The rear bay of a bench instrument is open underneath and needs closing, to keep hands away from the electrics. Measured from the instrument's centre line (x) and front face (y), two flat frame members, 1,181 mm long, lie in one plane at y 477 to 522 and y 651 to 696, with M4 threads at x ±180 and ±540 on y 505 and 657; nuts of the levelling feet, 15 mm across corners, stand on the same plane at x ±568, y 671. A 6 mm drain hose comes down at x −262, y 560, two such hoses will be tied along the underside, solvent may drip on it, and 40 are needed a year.

The pan only closes a gap and carries a few newtons of hose, so it is a flat piece of 1.9 mm 5052 sheet, laser cut without a bend and powder coated. It measures 1,179 × 168 mm. That spans the 129 mm opening and overlaps the front member by 27 mm and the rear one by 12 mm.

The feet set the rear edge: at y 663 it stays 0.5 mm clear of the nuts' corners. The rear screws then sit 6 mm from the edge, which is enough for this load.

Eight 4.5 mm holes take the M4 screws with some play over the long hole pattern. A 12 mm hole lets the 6 mm hose through at an angle. The corners have a 2 mm radius, and all edges are deburred and broken after laser cutting, before the coat goes on, since hands reach under the machine.

The part in CadQuery (millimetres):

```python
"""Floor pan."""

import cadquery as cq

CLEAR = {2: 2.4, 2.5: 2.9, 3: 3.4, 4: 4.5, 5: 5.5, 6: 6.6}
WIDTH = 1200
SIDE_T = 9.53
INNER = WIDTH / 2 - SIDE_T
PANEL_T = 1.9
PAN_X, PAN_Y = [-540, -180, 180, 540], [505, 657]
DRIP_HOSE_AT = (-262, 560)  # through the floor pan

y0, y1 = PAN_Y[0] - 10, PAN_Y[1] + 6

pan = (
    cq.Workplane("XY")
    .center(0, (y0 + y1) / 2)
    .rect(2 * (INNER - 1), y1 - y0)
    .extrude(PANEL_T)
    .edges("|Z")
    .fillet(2)
)
pan = pan.cut(
    cq.Workplane("XY")
    .pushPoints([(x, y) for x in PAN_X for y in PAN_Y])
    .circle(CLEAR[4] / 2)
    .extrude(PANEL_T)
)
pan = pan.cut(
    cq.Workplane("XY").pushPoints([DRIP_HOSE_AT]).circle(12 / 2).extrude(PANEL_T)
)

result = pan
```
